The tower holds the vertical spindle on which a desktop force-feedback arm turns. Heights are from the top of the 4 mm floor plate that it stands on, which has a 30.3 mm centre hole and three M3 holes on an 18 mm radius. Two 15 × 28 × 7 bearings sit at 14.5 to 21.5 and 27.5 to 34.5 mm, with a sleeve between their outer rings; the spindle's nut bears on the lower inner ring from below. A motor deck rests at 35.5 mm, with a 27.9 mm spigot 1 mm deep and three M3 holes placed like those below. Seven cables, up to 2.4 mm thick, enter from the front, midway between two screws, and rise into the spindle, whose end is 10 mm up. A rubber bush, 9.2 mm outside and 10 mm long, is pressed into their window and keeps them off its edges. Circuit boards begin 24 mm from the axis. The arm tilts the spindle with up to 3.3 Nm, indoors. 60 are needed a year.

Two bearings 13 mm apart turn 3.3 Nm into about 250 N each, so their alignment matters more than strength. I turn the tower from 6061 and bore one 28.02 mm seat from the top for both, in one chucking. The 0.02 mm is room for retaining compound. The seat ends on a shoulder at 14.5 mm, where the bore drops to 25 mm: that carries the lower outer ring and leaves the nut free.

The outside is 44 mm. At the 18 mm screw radius this leaves about 2.5 mm of metal or more on both sides of each M3 thread, and 2 mm to the nearest board. Threads are 7 mm deep at both ends. A 30 mm spigot, 2 mm long, centres the tower in the floor plate.

The cable window is 9 mm across and centred 5 mm up, so its top edge lies 0.5 mm below the spindle's end.

CAD program (build123d, mm):

```python
"""Tower. z = 0 is the desk, 7.5 mm below the top of the floor plate."""

import math
from build123d import *

CLOSE = 0.02
PITCH_OF = {1.6: 0.35, 2: 0.4, 2.5: 0.45, 3: 0.5, 4: 0.7}
B6902 = (15, 28, 7, 19.2)
FOOT_H = 2
BOTTOM_T = 1.5
CHASSIS_T = 4
M3_DEPTH = 7
SHELL_Z = FOOT_H + BOTTOM_T
FLOOR_Z = SHELL_Z + CHASSIS_T
TOWER_D, TOWER_TOP, TOWER_PILOT, TOWER_BORE, TOWER_SCREW_R = 44, 43, 30, 25, 18
SLEEVE_H = 6
DECK_PILOT = 1
UPPER_BEARING_Z = TOWER_TOP - DECK_PILOT - B6902[2]
LOWER_BEARING_Z = UPPER_BEARING_Z - SLEEVE_H - B6902[2]
WINDOW_Z, WINDOW_D = 12.5, 9  # cable way out of the tower
UP = (0, 0, 1)
DOWN = (0, 0, -1)
NORTH = (0, 1, 0)
CUT = Mode.SUBTRACT


def polar(r, angle):
    return r * math.cos(math.radians(angle)), r * math.sin(math.radians(angle))


def ring_of(r, count, start=0):
    return [polar(r, start + k * 360 / count) for k in range(count)]


def half_section(*corners):
    """The section of a turned piece about z. Corners are (diameter, z) or (diameter, z, chamfer)."""
    spots, points = [Vector(c[0] / 2, c[1]) for c in corners], []
    for k, (corner, spot) in enumerate(zip(corners, spots)):
        sides = (spots[k - 1], spots[(k + 1) % len(spots)])
        points += [spot + (side - spot).normalized() * corner[2] for side in sides] if len(corner) > 2 else [spot]
    with BuildSketch(Plane.XZ) as section:
        outline(*[(p.X, p.Y) for p in points])
    return section.sketch


def outline(*points):
    """A polygon through the points, whichever way round they run."""
    area = sum(a[0] * b[1] - a[1] * b[0] for a, b in zip(points, points[1:] + points[:1]))
    return Polygon(*(points if area > 0 else points[::-1]), align=None)


def hollow(at, along, *corners):
    tool = revolve(half_section((0, 0), *corners, (0, corners[-1][1])), Axis.Z, mode=Mode.PRIVATE)
    add(Plane(at, z_dir=along).location * tool, mode=CUT)


def bore(at, along, d, depth, lead=0):
    hollow(at, along, *([(d + 2 * lead, 0), (d, lead)] if lead else [(d, 0)]), (d, depth))


def tapped(at, along, m, depth):
    """A blind thread, drilled two pitches deeper."""
    core, bottom = m - PITCH_OF[m], depth + 2 * PITCH_OF[m]
    hollow(at, along, (m, 0), (m, depth), (core, depth), (core, bottom))


TOWER_SCREW_SPOTS = ring_of(TOWER_SCREW_R, 3, 90)

with BuildPart() as tower:
    revolve(half_section(
        (TOWER_BORE, FLOOR_Z - 2), (TOWER_PILOT, FLOOR_Z - 2, 0.5), (TOWER_PILOT, FLOOR_Z), (TOWER_D, FLOOR_Z), (TOWER_D, TOWER_TOP, 0.5),
        (B6902[1] + CLOSE, TOWER_TOP, 0.5), (B6902[1] + CLOSE, LOWER_BEARING_Z), (TOWER_BORE, LOWER_BEARING_Z)), Axis.Z)
    for spot in TOWER_SCREW_SPOTS:
        tapped((*spot, FLOOR_Z), UP, 3, M3_DEPTH)
        tapped((*spot, TOWER_TOP), DOWN, 3, M3_DEPTH)
    bore((0, -TOWER_D / 2, WINDOW_Z), NORTH, WINDOW_D, TOWER_D / 2)

result = tower.part
```
